Please design the end cover of a robot joint. It closes the room with the drive electronics against dust and spray (IP65), and comes off for service.

The housing is a round barrel, 174 mm across with a 5 mm wall, cut off at a slope of 24 degrees. Datum: where the joint's axis meets that sloping rim; x uphill in the rim's plane. M4 threads lie at (29.4, ±73.8) and (-43.0, ±68.0), square to the rim, in bosses 10.8 mm wide that stand inside the wall and end flush with the rim.

Between rim and cover lies a foam gasket, 2 mm thick, that seals when pressed to 1.3 mm and is spoiled by more. Plugs and cables stand up to 12 mm above the rim, measured along the axis.

The arm works close to people and its own links, so the cover should be low and without sharp edges. Two per robot: 160 a year.

At 160 a year a mould for this lopsided dome would not pay, so it is sintered from PA12 powder and painted. The process also allows deep screw pockets at a slant, with no draft.

The shape is a skirt that carries the barrel on, under a low crown. The crown slopes at 22 degrees, a little flatter than the rim, and rises only 10 mm above its own edge. Inside, that leaves about 14 mm over the rim at the middle, and the cables need 12. The wall is 2.5 mm in the crown, 3 in the skirt, about 1.7 at the uphill edge and 1.2 round the screw pockets. Downhill and at the sides the edge is rounded over in a smooth run. Uphill the crown would meet the skirt in a bare corner of about 100 degrees, a sharp edge near people. So that corner has a round of 0.5 mm, drawn in four narrow facets, which fades out toward the sides as the corner does. The mouths of the screw pockets come out of the powder with bare edges. They are sanded round by 0.5 mm before the cover is painted; the model shows them bare, so the drawing must ask for it.

Each screw passes a small collar that reaches 1.3 mm below the cover's edge and stops on the metal rim. The gasket keeps its 1.3 mm as long as the screws are drawn to no more than 0.3 Nm. That presses each collar with about 375 N, or 22 MPa on its 17 mm² of PA12, which it bears. The 3 Nm that an M4 usually gets would be ten times as much, and would crush the collar and spoil the gasket.

The heads sit in pockets open to the side, 5 mm above the rim at the uphill pair and 8 at the other. The screws stay short, 12 and 16 mm, and nothing stands out of the dome.

The part in FreeCAD (millimetres):

```python
"""Large cap, as it sits on the joint. The origin lies on the joint's axis, 174.8 below the brief's datum.
z runs up the axis; x is square to it, toward the uphill side, where the housing's side branch lies."""

import math
import FreeCAD as App
import Part
from FreeCAD import Vector

CAP_WALL, CAP_STOP = 2.5, 1  # the stop: a collar of this wall round each screw
GASKET = 1.3
CAP_ROWS = ((0, 0), (0.35, 0.06), (0.7, 0.32), (0.9, 0.68), (1, 1.25))  # height and inset, in cap heights
CAP_RAMP = 1.6  # the cap runs out flat toward the branch
CAP_EDGE = ((-0.389, 0.157), (-0.219, 0.121), (-0.047, 0.145), (0.106, 0.227), (0.222, 0.356))  # the round of 0.5 on the uphill corner: height and inset

D = 174
BRANCH_D = 170
CROSSING = 127  # mouth to the branch's axis
SEAM, CROWN = 24, 22  # slopes of the cap's rim and of its crown
CAP_H = 10
CAP_SEATS = ((70, 5), (120, 8))  # for each screw: its angle, and its seat's height over the rim
CAP_SCREW_CIRCLE = 157
TOP = CROSSING + BRANCH_D / 2 + 1.5
CLEAR = 4.5
BUTTON_HEAD = 7.6
UP = Vector(0, 0, 1)


def sin(a):
    return math.sin(math.radians(a))


def cos(a):
    return math.cos(math.radians(a))


def tan(a):
    return math.tan(math.radians(a))


def slanted(slope, lift=0):
    """A plane that falls away from the top of the branch, with its origin on the axis."""
    return App.Placement(Vector(0, 0, TOP + lift - D / 2 * tan(slope)), App.Rotation(Vector(0, 1, 0), -slope))


def ellipse(at, x_radius, y_radius, x=0, z=0):
    """An ellipse round (x, 0, z) of a plane; it starts on its long axis."""
    centre, major, minor = Vector(x, 0, z), Vector(x_radius, 0, 0), Vector(0, y_radius, 0)
    if y_radius > x_radius:
        major, minor = minor, Vector(-x_radius, 0, 0)
    curve = Part.Ellipse(at.multVec(centre + major), at.multVec(centre + minor), at.multVec(centre))
    return Part.Wire(curve.toShape())


def slot(at, length, width, height):
    """A slot that runs out along x from the origin of a plane; length is from centre to centre."""
    r = width / 2
    outline = Part.Wire([
        Part.LineSegment(Vector(0, -r, 0), Vector(length, -r, 0)).toShape(),
        Part.Arc(Vector(length, -r, 0), Vector(length + r, 0, 0), Vector(length, r, 0)).toShape(),
        Part.LineSegment(Vector(length, r, 0), Vector(0, r, 0)).toShape(),
        Part.Arc(Vector(0, r, 0), Vector(-r, 0, 0), Vector(0, -r, 0)).toShape(),
    ])
    return Part.Face(outline).extrude(UP * height).transformed(at.toMatrix())


def cap_spots():
    """On the rim: x, y, the angle outward, and the height of the screw's seat."""
    r = CAP_SCREW_CIRCLE / 2
    return [(r * cos(a) / cos(SEAM), s * r * sin(a), s * a, seat) for a, seat in CAP_SEATS for s in (-1, 1)]


def cap_dome(wall=0):
    """A skirt that carries the barrel on, under a low dome; with wall, the room inside."""
    high, rim, rows = CAP_H - wall, 1.2 * wall, []
    crown, r = slanted(CROWN, GASKET / cos(SEAM) + 1), D / 2 - rim
    for up, inset in CAP_ROWS:
        side, z = inset * high, up * high
        low, top = side + z * tan(CROWN), side + z * CAP_RAMP + 2 * wall * up
        rows.append(ellipse(crown, r / cos(CROWN) - (low + top) / 2, r - side, (low - top) / 2, z))
    seam = ellipse(slanted(SEAM, GASKET / cos(SEAM) - wall), r / cos(SEAM), r)
    edge = rows[:1]
    if not wall:  # outside, the corner is rounded
        edge = [ellipse(crown, r / cos(CROWN) - (z * tan(CROWN) + top) / 2, r, (z * tan(CROWN) - top) / 2, z) for z, top in CAP_EDGE]
    skirt = Part.makeLoft([seam] + edge, True, True)
    dome = Part.makeLoft([edge[-1]] + rows[1:], True, False, False, 8)
    return skirt.fuse(dome)


def make_cap():
    head, face = BUTTON_HEAD + 0.8, slanted(SEAM)
    along = face.Rotation.multVec(UP)
    columns, collars, cuts = [], [], []
    for x, y, a, seat in cap_spots():
        turn = App.Rotation(UP, a)
        at = face.multVec(Vector(x, y, 0))
        columns.append(slot(face * App.Placement(Vector(x, y, -5), turn), 10, head + 2.4, 45))
        collars.append(Part.makeCylinder(CLEAR / 2 + CAP_STOP, GASKET + 1, at, along))
        cuts.append(Part.makeCylinder(CLEAR / 2, seat + 1, at, along))
        cuts.append(slot(face * App.Placement(Vector(x, y, seat), turn), 10, head, 30))  # the pocket's mouth is sanded round by 0.5 before painting
    room = cap_dome(CAP_WALL).cut(columns)
    return cap_dome().cut(room).fuse(collars).cut(cuts)


result = make_cap()
Part.show(result)
```
